Two electronics housings on each product are closed by a flat 3 mm aluminium cover, and the joint has to keep out dust, oil mist and splashing water. Design the seal.

Measured from the centre of the housing's opening, the opening is 100 x 51 mm with R6 corners. A rebate 2.5 mm wide and 1 mm deep runs round it in the housing's face, open toward the inside. Four M3 screws hold the cover at ±55 mm along the long side, 17.5 mm below and 14.5 mm above the centre. The cover must end up clamped metal to metal.

There is no pressure inside. The temperature is 5 to 45 °C, and the cover comes off now and then for service. With two in each product, we need 600 a year.

Only four screws pull on a thin cover, so the seal has to be soft. A solid rubber ring would bow the cover between them. Closed-cell foam yields easily and does not soak up water. It has to be a nitrile foam (NBR/PVC), because oil mist swells the common EPDM foam.

The ring is 1.5 mm thick in a rebate 1 mm deep. The cover squeezes it by a third and then lands on metal, so the squeeze does not depend on how hard the screws are tightened.

Its inner edge follows the opening. It is 2.4 mm wide, 0.1 mm less than the rebate, so it drops in without buckling. It stays inside the screws, whose holes therefore need no sealing. Cutting the closed ring in one piece avoids a joint that could leak. It is cut from sheet on a knife plotter, which needs no die for 600 a year. It must not be cut by laser: the PVC in this foam would give off hydrogen chloride, which is toxic and corrodes the machine.

The part in build123d (millimetres):

```python
"""Cover gasket. The origin lies 29.5 mm below the centre of the housing's opening, on one face of the ring."""

from build123d import *

CAVITY_W = 100
CAVITY_Y = (4, 55)
CAVITY_R = 6
GASKET_T = 1.5
GASKET_W = 2.5
GASKET_PLAY = 0.1


def patch(xs, ys, radius=0):
    """A rectangle from xs[0] to xs[1] and ys[0] to ys[1]."""
    with BuildSketch() as sketch:
        with Locations((sum(xs) / 2, sum(ys) / 2)):
            Rectangle(abs(xs[1] - xs[0]), abs(ys[1] - ys[0]))
        if radius:
            fillet(sketch.vertices(), radius)
    return sketch.sketch


def about(middle, width):
    return middle - width / 2, middle + width / 2


def opening(xs, ys, radius, wider):
    return patch((xs[0] - wider, xs[1] + wider), (ys[0] - wider, ys[1] + wider), radius + wider)


def cavity(width=CAVITY_W, wider=0):
    return opening(about(0, width), CAVITY_Y, CAVITY_R, wider)


def gasket_blank(shape, size):
    """A ring round one of a housing's openings."""
    with BuildSketch() as blank:
        add(shape(size, GASKET_W - GASKET_PLAY))
        add(shape(size), mode=Mode.SUBTRACT)
    return blank.sketch


shape = cavity
size = CAVITY_W

with BuildPart() as foam:
    extrude(gasket_blank(shape, size), amount=GASKET_T)

result = foam.part
```
